Installers punch eight solid wires, 0.40 to 0.64 mm copper and about 1 mm over the insulation, into this block at the rear of a patch panel, using 110 or LSA tools that strike with up to 150 N. Taking the line of its contacts and the board's face as datum, eight forks at 3.81 mm pitch stand 9.4 mm high at 45 degrees to the wires, 3.3 mm wide and 0.6 mm thick, on shanks 1.4 mm wide whose tails are soldered in the board; a 1.6 mm hole in the board lies 2.3 mm to the inner side, and waste ends leave on the outer side. Blocks follow each other at 31.3 mm in a cover window 7.4 mm wide, V-0 is required, and 2.4 million are made yearly.

PC V0 is tough enough for repeated blows. Every pocket, groove and slit opens upward, so a multi-cavity mould needs no slides.

The block is 31.1 mm long and 10.4 mm high. Each wire is guided by a mouth 2.6 mm wide into a slit 0.85 mm wide, which pinches the insulation. The slit ends 4 mm down, and a 1 mm ledge on the outer side at the same level is the anvil for a 110 blade. Pockets of 2.5 mm admit the tool.

The forks stand in grooves 3.6 x 1.2 mm at the top, which leave their arms room to spring. Their shanks press into seats 0.04 mm undersize in a 1.2 mm floor. If a fork alone took 150 N, its shoulders would load that floor at 132 MPa; slit floor and solder must share the blow, which needs a test.

A 1.4 mm peg lets the block onto the board one way round only.

CAD program (CadQuery, mm):

```python
"""IDC block. z = 0 stands on the board; +y is the side of the waste ends, toward the panel's edge."""

from math import radians, tan
import cadquery as cq

DRAFT = 0.5
BLOCK_L, BLOCK_H, BLOCK_OUT, BLOCK_IN = 31.1, 10.4, 2.3, 3.5  # out, in: sides, from the line of the pockets
WAYS, WAY_PITCH, POCKET_D, ANVIL = 8, 3.81, 2.5, 1  # anvil: the ledge on which a 110 blade cuts the waste end off
SCALLOP_D, SCALLOP_IN, SCALLOP_DEPTH = 2.8, 0.9, 6
SLIT_W, SLIT_DEPTH, SLIT_MOUTH = 0.85, 4, (2.6, 1.5)  # mouth: width, depth
BLOCK_FLOOR, FORK_ANGLE, GROOVE, GROOVE_END = 1.2, 45, (3.6, 1.2, 0.45), 1.5  # the groove leaves the arms room to spring
KEY_D, KEY_L, KEY_Y = 1.4, 1.4, -2.3  # a peg: the block goes on the board one way round only
GRIP = 0.04
FORK_T = 0.6
FORK_SHANK = 1.4
BLOCK_W = BLOCK_OUT + ANVIL + BLOCK_IN


def row(count, pitch):
    """Evenly spaced places about 0."""
    return [(i - (count - 1) / 2) * pitch for i in range(count)]


def flare(depth):
    """How much draft widens a section over this depth."""
    return 2 * depth * tan(radians(DRAFT))


def both_sides(half):
    """A whole outline from its right half."""
    return half + [(-x, y) for x, y in reversed(half)]


def slab(width, height):
    """A drafted length of the block, from its inner side outward."""
    return cq.Workplane().center(0, width / 2 - BLOCK_IN).rect(BLOCK_L, width).extrude(height, taper=DRAFT)


ways, (mouth_w, mouth_depth) = [(x, 0) for x in row(WAYS, WAY_PITCH)], SLIT_MOUTH
top = cq.Workplane(origin=(0, 0, BLOCK_H))
pocket_depth = BLOCK_H - BLOCK_FLOOR

# the anvil is level with the slits' floors
block = slab(BLOCK_W - ANVIL, BLOCK_H).union(slab(BLOCK_W, BLOCK_H - SLIT_DEPTH))
block = block.union(cq.Workplane().moveTo(0, KEY_Y).circle(KEY_D / 2).extrude(-KEY_L, taper=DRAFT))

# pockets for the tool
block = block.copyWorkplane(top).pushPoints(ways).circle(POCKET_D / 2).cutBlind(-pocket_depth, taper=DRAFT)

# grooves for the forks
groove_l, groove_w, groove_r = GROOVE
grooves = cq.Sketch().push(ways).rect(groove_l, groove_w, FORK_ANGLE).reset().vertices().fillet(groove_r).reset()
block = block.copyWorkplane(top).placeSketch(grooves).cutBlind(-pocket_depth, taper=DRAFT)

# their ends are squared off toward the slit, so that no feather edge is left
ends = [(x + side * SLIT_W / 2, side * (GROOVE_END - SLIT_W / 2)) for x, _ in ways for side in (1, -1)]
block = block.copyWorkplane(top).pushPoints(ends).rect(SLIT_W, SLIT_W).cutBlind(-pocket_depth, taper=DRAFT)

# seats of the shanks
seats = cq.Sketch().push(ways).rect(FORK_SHANK - GRIP, FORK_T, FORK_ANGLE).reset()
block = block.copyWorkplane(cq.Workplane()).placeSketch(seats).cutBlind(BLOCK_FLOOR)

# scallops
scallop_y = SCALLOP_IN - BLOCK_IN + flare(BLOCK_H) / 2 - SCALLOP_D / 2
block = (
    block.copyWorkplane(top)
    .pushPoints([(x, scallop_y) for x, _ in ways])
    .circle(SCALLOP_D / 2)
    .cutBlind(-SCALLOP_DEPTH, taper=DRAFT)
)

# slits that pinch the insulation, under mouths that guide the wire in
slit = (
    cq.Workplane("XZ", origin=(0, 0, BLOCK_H))
    .polyline(both_sides([((SLIT_W - flare(SLIT_DEPTH - mouth_depth)) / 2, -SLIT_DEPTH), (SLIT_W / 2, -mouth_depth),
                          (mouth_w / 2, 0)]))
    .close()
    .extrude(BLOCK_IN, both=True)
)
for x, _ in ways:
    block = block.cut(slit.translate((x, 0, 0)))

result = block
```
